We need the base plate of a small model car, 100,000 a year. It carries 1 N of motor and batteries near its middle, indoors at up to 40 °C.

Take the plate's centre as datum, x across and y toward the front.
- Plain 2 mm steel axles (h8) turn in it along x, at y = +25 and y = −25. The rear one is often missing. That end then lies on the floor, with the plate sloping about 21°, and must slide.
- Wheel hubs, 5.8 mm across, float sideways with the axle and stop against this part. The tyres start 1.7 mm behind the hub ends and must not rub.
- M2 screws: x = ±14.3 at y = 0, ±12.5, ±22.5 and ±27.5; x = 0 at y = 5, 0, −5 and −10; x = ±8.3 at y = 17.5.
- Soldered 1.5 mm leads pass through at (0, 17.5) without being cut.

Stay within 70 x 50 mm.

The part is a plate that must also be four bearings, and one polypropylene moulding does both, since steel runs dry in it. The plate is 60 x 40 mm and 1.6 mm thick. At 1 N in mid-span it sees 12.5 N mm on 14.5 mm³, or 0.9 MPa.

Four lugs hang from it, with 2.2 mm bores for the 2 mm axles. Each stands 1 mm proud of the long edge, so a hub meets the lug while the tyre is still clear of the plate. The lug tips have 1.7 mm corner radii, on which the rear end slides when its axle is missing.

The screw holes are 2 mm, size for size. A 2.1 mm slot from the front edge into a 6.5 mm keyhole lets soldered leads slip in sideways while the front axle is out.

The mould parts under the plate's low border, and a slide on each side forms the bores. The lugs therefore taper toward their tips, and the bores have their lead-in at the outer mouth.

The model, in build123d:

```python
"""Board. Baseboard: z = 0 under its border, the slotted end toward +y."""

import math
from build123d import *

DRAFT = 1  # moulded walls, degrees
BOARD_W = 40
BOARD_L = 60
PLATE_T = 1.6
CORNER_R = 1
EDGE_R = 0.2
BORDER_H = 0.3  # low border round the underside
BORDER_W = 1.2
BORDER_DRAFT = 20
BOARD_H = PLATE_T + BORDER_H
HOLE_D = 2  # size for size on an M2 screw or a 2 mm rod
SIDE_ROW_X = 14.3
SIDE_STATIONS = (2.5, 7.5, 17.5, 30, 42.5, 52.5, 57.5)
CENTRE_STATIONS = (25, 30, 35, 40)
KEY_STATION = 12.5
KEY_D = 6.5
KEY_SLOT_W = 2.1
KEY_PAIR_X = 8.3
EJECTOR_D = 4  # ejector marks on the underside
EJECTOR_DEPTH = 0.1
EJECTOR_X = 9
EJECTOR_STATIONS = (5, 21.5, 36.5, 55)
WHEELBASE = 50
LUG_L = 5
LUG_PROUD = 1
LUG_T = 3  # at the root
LUG_INNER_DRAFT = 5
LUG_ROOT_R = 0.5
LUG_H = 5.2
LUG_TAPER = 6  # degrees a side
LUG_R = 1.7
LUG_BORE = 2.2  # running fit on a 2 mm hobby axle
LUG_LEAD_IN = 0.3  # at the outer mouth, where the slide can form it
LUG_EJECTOR_D = 1.8  # ejector mark on the tip
AXLE_DROP = 2.9  # from the border down to the axle line
LUG_X = BOARD_W / 2 + LUG_PROUD


def lean(height, angle=DRAFT):
    """How far a drafted wall leans over its height."""
    return height * math.tan(math.radians(angle))


def along(station):
    """The board's y at a station."""
    return BOARD_L / 2 - station


HOLES = [
    *[(side * SIDE_ROW_X, along(station)) for side in (-1, 1) for station in SIDE_STATIONS],
    *[(0, along(station)) for station in CENTRE_STATIONS],
    *[(side * KEY_PAIR_X, along(KEY_STATION)) for side in (-1, 1)],
]
EJECTORS = [(side * EJECTOR_X, along(station)) for side in (-1, 1) for station in EJECTOR_STATIONS]
LUG_TIP = LUG_L / 2 - lean(LUG_H, LUG_TAPER)


def lug_core(beyond):
    """The bore of a right-hand lug with its lead-in, running on past both faces."""
    bore, mouth = LUG_BORE / 2, LUG_BORE / 2 + LUG_LEAD_IN
    face = LUG_X - lean(AXLE_DROP)
    start = LUG_X - LUG_T - LUG_LEAD_IN
    with BuildPart() as core:
        with BuildSketch(Plane.XY.offset(-AXLE_DROP)) as section:
            Polygon((start, 0), (face + beyond, 0), (face + beyond, mouth), (face, mouth),
                    (face - LUG_LEAD_IN, bore), (start, bore), align=None)
        revolve(section.sketch, Axis((0, 0, -AXLE_DROP), (1, 0, 0)))
    return core.part


def lug():
    """A right-hand lug: it hangs from z = 0, and its root blends into the plate inside the border."""
    inner, in_plate = LUG_X - LUG_T, BOARD_H / 2
    foot = (inner - lean(BORDER_H, LUG_INNER_DRAFT), BORDER_H)
    toe, heel = inner - 2 * LUG_ROOT_R, BOARD_W / 2 - BORDER_W / 2
    top = LUG_L / 2 + lean(in_plate, LUG_TAPER)
    tip_inner, tip_outer = inner + lean(LUG_H, LUG_INNER_DRAFT), LUG_X - lean(LUG_H)
    with BuildPart() as ear:
        with BuildSketch(Plane.YZ) as side:
            Polygon((-top, in_plate), (-LUG_TIP, -LUG_H), (LUG_TIP, -LUG_H), (top, in_plate), align=None)
            fillet(side.vertices().group_by(Axis.Y)[0], LUG_R)
        extrude(amount=BOARD_W)
        with BuildSketch(Plane.XZ) as front:
            Polygon((LUG_X, 0), (heel, 0), (heel, in_plate), (toe, in_plate), (toe, BORDER_H), foot,
                    (tip_inner, -LUG_H), (tip_outer, -LUG_H), align=None)
            fillet(front.vertices().sort_by_distance(foot)[0], LUG_ROOT_R)
        extrude(amount=LUG_L, both=True, mode=Mode.INTERSECT)
        add(lug_core(LUG_LEAD_IN), mode=Mode.SUBTRACT)
        with BuildSketch(Plane.XY.offset(-LUG_H)):
            with Locations(((tip_inner + tip_outer) / 2, 0)):
                Circle(LUG_EJECTOR_D / 2)
        extrude(amount=EJECTOR_DEPTH, mode=Mode.SUBTRACT)
    return ear.part


def underside_recess():
    """The shallow field inside the board's border."""
    with BuildPart() as field:
        with BuildSketch():
            RectangleRounded(BOARD_W - 2 * BORDER_W, BOARD_L - 2 * BORDER_W, CORNER_R / 2)
        extrude(amount=BORDER_H, taper=BORDER_DRAFT)
    return field.part


ear, recess = lug(), underside_recess()
with BuildPart() as board:
    with BuildSketch():
        RectangleRounded(BOARD_W, BOARD_L, CORNER_R)
    extrude(amount=BOARD_H, taper=DRAFT)
    fillet(board.edges().group_by(Axis.Z)[-1], EDGE_R)
    add(recess, mode=Mode.SUBTRACT)

    # Keyhole and its slot
    with Locations((0, along(KEY_STATION))):
        Cone(KEY_D / 2, KEY_D / 2 + lean(BOARD_H), BOARD_H, align=(Align.CENTER, Align.CENTER, Align.MIN), mode=Mode.SUBTRACT)
    with BuildSketch(Plane.XZ.offset(-along(KEY_STATION))):
        Trapezoid(KEY_SLOT_W + 2 * lean(BOARD_H), BOARD_H, 90 - DRAFT, rotation=180, align=(Align.CENTER, Align.MAX))
    extrude(amount=-KEY_STATION, mode=Mode.SUBTRACT)

    # Mounting holes and ejector marks
    with Locations(*HOLES):
        Hole(HOLE_D / 2, BOARD_H)
    with BuildSketch(Plane.XY.offset(BORDER_H)):
        with Locations(*EJECTORS):
            Circle(EJECTOR_D / 2)
    extrude(amount=EJECTOR_DEPTH, mode=Mode.SUBTRACT)

    # Four lugs
    with GridLocations(0, WHEELBASE, 1, 2):
        with PolarLocations(0, 2):
            add(ear)

result = board.part
```
